- Dark cover on top of a window cleaning robot. It hides the circuit board, but lets three indicator lamps shine out and a 38 kHz infrared remote shine in.
- Datum: the robot's central upright axis, X toward this end.
- It lies flush in the shell's top face, which here is a shallow cone about that axis, falling 3° outward.
- Openings to cover: three 3.5 mm holes at x = 91.5, y = 0 and ±11.5; one of 12 x 15 mm (X by Y) centred at (75, -6.5).
- Keep clear of the sound holes, which begin at x = 110.8, and of the handle's root, which ends at 46 mm radius. The face is free to y = ±46.
- Wiped by hand; no other load.
- 60,000 a year.

Tinted polycarbonate looks black from outside, yet passes infrared and the lamps' light, so one plain piece serves both. It is moulded, because the face it lies in is a cone: a flat sheet would stand proud somewhere.

The thickness is 1.2 mm throughout, with both faces following the cone. The outline is 76 mm wide. Its outer end is a half round that stops at x = 109, 1.8 mm short of the sound holes. The inner edge is an arc of 65 mm radius about the robot's axis, so it runs parallel to the round root of the handle. The two corners there have 3 mm radii.

It has no hooks or bosses. Adhesive on the shell round the openings holds it, which is enough for a piece that is only wiped.

CAD program (FreeCAD, mm):

```python
"""Window."""

import math
import FreeCAD as App
import Part
from FreeCAD import Vector

DISH_FLOOR = [(150.0, 64.3), (39.2, 70.1)]
WINDOW_X, WINDOW_R, WINDOW_INNER_R, WINDOW_CORNER_R, WINDOW_T = 71.0, 38.0, 65.0, 3.0, 1.2
PANEL_Z = 65.3


def under_dish(depth=0.0):
    """All that lies more than depth below the sloping floor of the dish."""
    (r1, z1), (r2, z2) = DISH_FLOOR
    # depth is square to the slope, drop is straight down
    drop = depth * math.hypot(r1 - r2, z2 - z1) / (r1 - r2)
    cone = Part.makeCone(r1, r2, z2 - z1, Vector(0, 0, z1 - drop))
    # the seam goes to -x, clear of the window
    cone.rotate(Vector(0, 0, 0), Vector(0, 0, 1), 180)
    return cone


def window_outline():
    # centre of the upper corner's arc, and where that arc meets the inner one
    y = WINDOW_R - WINDOW_CORNER_R
    x = math.sqrt((WINDOW_INNER_R + WINDOW_CORNER_R) ** 2 - y ** 2)
    k = WINDOW_INNER_R / (WINDOW_INNER_R + WINDOW_CORNER_R)

    top_left = Vector(x, WINDOW_R, 0)
    top_right = Vector(WINDOW_X, WINDOW_R, 0)
    bottom_right = Vector(WINDOW_X, -WINDOW_R, 0)
    bottom_left = Vector(x, -WINDOW_R, 0)
    inner_bottom = Vector(k * x, -k * y, 0)
    inner_top = Vector(k * x, k * y, 0)

    edges = [
        Part.LineSegment(top_left, top_right).toShape(),
        Part.Arc(top_right, Vector(WINDOW_X + WINDOW_R, 0, 0), bottom_right).toShape(),
        Part.LineSegment(bottom_right, bottom_left).toShape(),
        Part.Arc(bottom_left, Vector(x - WINDOW_CORNER_R, -y, 0), inner_bottom).toShape(),
        Part.Arc(inner_bottom, Vector(WINDOW_INNER_R, 0, 0), inner_top).toShape(),
        Part.Arc(inner_top, Vector(x - WINDOW_CORNER_R, y, 0), top_left).toShape(),
    ]
    return Part.Face(Part.Wire(edges))


outline = window_outline().translated(Vector(0, 0, PANEL_Z - 5))
window = outline.extrude(Vector(0, 0, 15))
window = window.common(under_dish()).cut(under_dish(WINDOW_T))

result = window
Part.show(result)
```
